Design the housing of a light pneumatic gripper; its jaws slide along x. Datum: its centre, z up. 600 a year.

- Two pistons back to back on the x axis: 19 mm bore, 7 bar, seals 19.7 mm across when free. They enter from both ends; their seals work within x = ±18.9.
- End plates at x = ±27: spigot 20.35 x 3.5, face seal 21 x 1.5, four M3 screws 15 mm out on y and z, 3 mm dowel at y = 21.5.
- Four shafts at y = ±17, z = ±11, in bushes 12.7 x 9.525, flush at both ends.
- Gear 15 x 6, centred at y = −17, meshing with the shafts there. Its 4 mm pin ends at y = −11.7. A 15.97 mm plug seats at y = −21.1 under a 16 mm circlip.
- Top: two M5 ports (open, close); sensor bracket, M2.5 at x = ±17, y = 9.5, sunk 0.3.
- Back and underside, centred: two M5 30 apart, two 4 mm dowels 15 apart. Back only: four 1 mm holes, 1.2 deep, at x = ±18.5, z = ±11.
- Front, y = −26: accessories, M2.5 at x = −11.5 and 15, z = 0; M3 grease plug at x = 5.5, z = −14, over the lower shaft bore.
- Section within 60 x 45.

The housing must be light and hold five parallel bores true, so it is milled from 6061-T6. The cylinder and shaft bores are finished right through in one holding, and hard anodising gives the cylinder its running surface.

A section of 52 x 40 mm leaves 2.65 mm outside each shaft bore, and 2.35 mm under the sensor seat.

The middle port feeds between the pistons. The other feeds the right end at x = 22, and a 2.5 mm gallery joins it to a matching drilling at x = −22. A piston seal would be cut on those feed holes, so the cylinder is 20.4 mm wide there, more than the free seal, and narrows over a 20 degree ramp.

The gear's pocket opens sideways into the two front shaft bores, which is where the teeth meet. The M5 holes in the underside are flat-bottomed: at 9.1 mm deep they leave 1.4 mm to the cylinder, and a drill point would take most of that.

The model, in build123d:

```python
"""Body."""

import math
from build123d import *

BODY_L = 54
DEPTH = 52
HEIGHT = 40
EDGE = 0.3  # broken outer edges
LEAD_IN = 0.4  # mouths of bores and seats
HOLE_LEAD_IN = 0.2  # mouths of tapped and dowel holes
RAMP_ANGLE = 20
RAMP_SLOPE = math.tan(math.radians(RAMP_ANGLE))
BODY_END = BODY_L / 2
PITCH = {2.5: 0.45, 3: 0.5, 4: 0.7, 5: 0.8}
TAP_CLEAR = 2  # pitches of drilled hole under a thread
REAM_STOCK = 0.2  # on the diameter
REAM_CLEAR = 0.6  # drilled hole under a reamed one
DRILL_POINT = 118
PRESS = 0.02  # a dowel's hole is reamed so much under size
SHAFT_U, SHAFT_V = 17, 11
BUSH_OD = 12.7
RACK_SPOT, GUIDE_SPOT = (-SHAFT_U, -SHAFT_V), (SHAFT_U, SHAFT_V)
PASSING_SPOTS = [(-SHAFT_U, SHAFT_V), (SHAFT_U, -SHAFT_V)]  # the other jaw's shafts
SHAFT_SPOTS = [RACK_SPOT, GUIDE_SPOT, *PASSING_SPOTS]
BORE_D = 19  # fine-bored H7, and hard anodised
RELIEF_D, RELIEF_DEPTH = 20.4, 6  # wider than the free piston seal until past the feed hole, then a ramp; it centres the plate too
RELIEF_RAMP_L = (RELIEF_D - BORE_D) / 2 / RAMP_SLOPE
SPIGOT_SEAL = (21, 1.5)  # a face seal between body and plate
GLAND_D, GLAND_DEPTH = SPIGOT_SEAL[0] + 2 * SPIGOT_SEAL[1], 1.2  # its recess in the body squeezes it by 20%
PLATE_SCREW = 3
PLATE_THREAD_L = 6.5
PLATE_SCREW_R = 15
PLATE_SCREW_SPOTS = [(-PLATE_SCREW_R, 0), (0, -PLATE_SCREW_R), (PLATE_SCREW_R, 0), (0, PLATE_SCREW_R)]
DOWEL_D = 3
DOWEL_DEPTH = 4.5
DOWEL_SPOT = (21.5, 0)
PORT, PORT_THREAD_L = 5, 5.5
END_PORT_X, END_PORT_Y = 22, -7.5
OPEN_PORT, CLOSE_PORT, BLANKED_PORT = (0, 0), (END_PORT_X, END_PORT_Y), (-END_PORT_X, END_PORT_Y)
AIR_D, FEED_DEPTH = 2.5, 19  # from the port face into the cylinder
GALLERY_Z = 12.5  # joins the two rod chambers
GRUB, GRUB_L = 3, 3  # plugs, set flush with thread sealant
GRUB_THREAD_L = GRUB_L + 1.5 * PITCH[GRUB]
GALLERY_THREADS = [GRUB_THREAD_L, GRUB_L + 3 * PITCH[GRUB]]  # left and right, where it runs out into the port
GREASE_SPOT = (5.5, -14)  # x and z on the plug face
GREASE_DEPTH = 6.5  # opens into the lower rack's bore
LEDGE_Y, LEDGE_DEPTH = 4.5, 0.3  # seat of the sensor bracket
SENSOR = 2.5
SENSOR_THREAD_L = 3.5
SENSOR_X, SENSOR_Y = 17, 9.5
SENSOR_SPOTS = [(-SENSOR_X, SENSOR_Y), (SENSOR_X, SENSOR_Y)]
FLANK_SPOTS = [(-11.5, 0), (15, 0)]  # beside the plug
MOUNT, MOUNT_THREAD_L, MOUNT_PITCH = 5, 7.5, 30
LOCATOR_D, LOCATOR_DEPTH, LOCATOR_PITCH = 4, 6, 15  # H7, for ISO 8734 dowels
MOUNT_SPOTS = [(-MOUNT_PITCH / 2, 0), (MOUNT_PITCH / 2, 0)]
LOCATOR_SPOTS = [(-LOCATOR_PITCH / 2, 0), (LOCATOR_PITCH / 2, 0)]
CORNER_HOLE_D, CORNER_HOLE_DEPTH, CORNER_HOLE_X = 1, 1.2, 18.5
CORNER_SPOTS = [(i * CORNER_HOLE_X, j * SHAFT_V) for i, j in ((-1, -1), (-1, 1), (1, 1), (1, -1))]
PINION_W = 6
PINION_FLOAT = 0.1
PIN_NOMINAL = 4  # holes H7
PIN_L = 14
PLUG_BORE = 16
PLUG_SINK = 0.3
CLIP_DEPTH, CLIP_GROOVE_D, CLIP_GROOVE_W = 2.7, 16.8, 1.1  # groove to DIN 472, with 1.2 of full bore before it
PLUG_SEAT_DEPTH, POCKET_D = 4.9, 15.4
PINION_DEPTH = DEPTH / 2 - SHAFT_U - PINION_W / 2
POCKET_DEPTH = PINION_DEPTH + PINION_W + PINION_FLOAT
PIN_HOLE_DEPTH = PLUG_SINK + PIN_L + 0.2  # the plug seats before the pin does
PORT_FACE = Plane.XY.offset(HEIGHT / 2)
LEDGE_FACE = PORT_FACE.offset(-LEDGE_DEPTH)
PLUG_FACE = Plane.XZ.offset(DEPTH / 2)
REAR_FACE = Plane((0, DEPTH / 2, 0), x_dir=(1, 0, 0), z_dir=(0, 1, 0))
UNDERSIDE = Plane((0, 0, -HEIGHT / 2), x_dir=(1, 0, 0), z_dir=(0, 0, -1))
SIDES = [Plane((0, 0, 0), x_dir=(0, 1, 0), z_dir=(way, 0, 0)) for way in (-1, 1)]
END_FACES = [side.offset(BODY_END) for side in SIDES]
GALLERY_SPOTS = [(END_PORT_Y, way * GALLERY_Z) for way in (-1, 1)]
DOWN = (Align.CENTER, Align.CENTER, Align.MAX)


def tap_drill(d):
    return d - PITCH[d]


def point_length(d):
    return d / 2 / math.tan(math.radians(DRILL_POINT / 2))


def bored(d, depth, lead_in=0):
    """A flat-bottomed hole down from each current location."""
    Cylinder(d / 2, depth, align=DOWN, mode=Mode.SUBTRACT)
    if lead_in:
        Cone(d / 2, d / 2 + lead_in, lead_in, align=DOWN, mode=Mode.SUBTRACT)


def drilled(d, depth):
    """A blind hole that ends in the drill's point."""
    bored(d, depth)
    with Locations((0, 0, -depth)):
        Cone(0, d / 2, point_length(d), align=DOWN, mode=Mode.SUBTRACT)


def tapped(d, length, hole=drilled):
    hole(tap_drill(d), length + TAP_CLEAR * PITCH[d])
    bored(d, length, HOLE_LEAD_IN)


def reamed(d, depth):
    drilled(round(d - REAM_STOCK, 1), depth + REAM_CLEAR)
    bored(d, depth, HOLE_LEAD_IN)


with BuildPart() as body:
    Box(BODY_L, DEPTH, HEIGHT)
    chamfer(body.edges(), EDGE)
    with Locations(LEDGE_FACE * Pos(0, LEDGE_Y)):
        Box(BODY_L, DEPTH, LEDGE_DEPTH, align=(Align.CENTER, Align.MIN, Align.MIN), mode=Mode.SUBTRACT)
    with Locations(Location((0, DEPTH / 2, LEDGE_FACE.origin.Z), (45, 0, 0))):  # the ledge's rear edge
        Box(BODY_L, EDGE * math.sqrt(2), EDGE * math.sqrt(2), mode=Mode.SUBTRACT)

    # Cylinder, shaft bores, and the end plates' fastenings
    for end, gallery, thread in zip(END_FACES, GALLERY_SPOTS, GALLERY_THREADS):
        with Locations(end):
            bored(BORE_D, BODY_END)
            bored(GLAND_D, GLAND_DEPTH, HOLE_LEAD_IN)
            with Locations((0, 0, -GLAND_DEPTH)):
                bored(RELIEF_D, RELIEF_DEPTH - GLAND_DEPTH, EDGE)
            with Locations((0, 0, -RELIEF_DEPTH)):
                Cone(BORE_D / 2, RELIEF_D / 2, RELIEF_RAMP_L, align=DOWN, mode=Mode.SUBTRACT)
            with Locations(*SHAFT_SPOTS):
                bored(BUSH_OD, BODY_END, LEAD_IN)
            with Locations(*PLATE_SCREW_SPOTS):
                tapped(PLATE_SCREW, PLATE_THREAD_L)
            with Locations(DOWEL_SPOT):
                reamed(DOWEL_D - PRESS, DOWEL_DEPTH)
            with Locations(gallery):
                bored(AIR_D, BODY_END)
                bored(GRUB, thread, HOLE_LEAD_IN)

    # Ports and their feed holes
    with Locations(PORT_FACE):
        with Locations(OPEN_PORT, CLOSE_PORT):
            tapped(PORT, PORT_THREAD_L)
        with Locations(OPEN_PORT, CLOSE_PORT, BLANKED_PORT):
            drilled(AIR_D, FEED_DEPTH)
        with Locations(BLANKED_PORT):
            bored(GRUB, GRUB_THREAD_L, HOLE_LEAD_IN)
    with Locations(LEDGE_FACE):
        with Locations(*SENSOR_SPOTS):
            tapped(SENSOR, SENSOR_THREAD_L)

    # Pinion pocket, circlip groove, grease hole
    with Locations(PLUG_FACE):
        bored(PLUG_BORE, PLUG_SEAT_DEPTH, LEAD_IN)
        bored(POCKET_D, POCKET_DEPTH)
        with Locations((0, 0, CLIP_GROOVE_W - CLIP_DEPTH)):
            bored(CLIP_GROOVE_D, CLIP_GROOVE_W)
        with Locations((0, 0, -POCKET_DEPTH)):
            bored(PIN_NOMINAL, PIN_HOLE_DEPTH - POCKET_DEPTH, EDGE)
            bored(PIN_NOMINAL - REAM_STOCK, PIN_HOLE_DEPTH - POCKET_DEPTH + REAM_CLEAR)
        with Locations(*FLANK_SPOTS):
            tapped(SENSOR, SENSOR_THREAD_L)
        with Locations(GREASE_SPOT):
            bored(GRUB, GREASE_DEPTH, HOLE_LEAD_IN)

    # Mounting holes; the underside's M5 holes end flat, to spare the cylinder wall
    for face, hole in ((REAR_FACE, drilled), (UNDERSIDE, bored)):
        with Locations(face):
            with Locations(*MOUNT_SPOTS):
                tapped(MOUNT, MOUNT_THREAD_L, hole)
            with Locations(*LOCATOR_SPOTS):
                reamed(LOCATOR_D, LOCATOR_DEPTH)
    with Locations(REAR_FACE):
        with Locations(*CORNER_SPOTS):
            drilled(CORNER_HOLE_D, CORNER_HOLE_DEPTH)

result = body.part
```
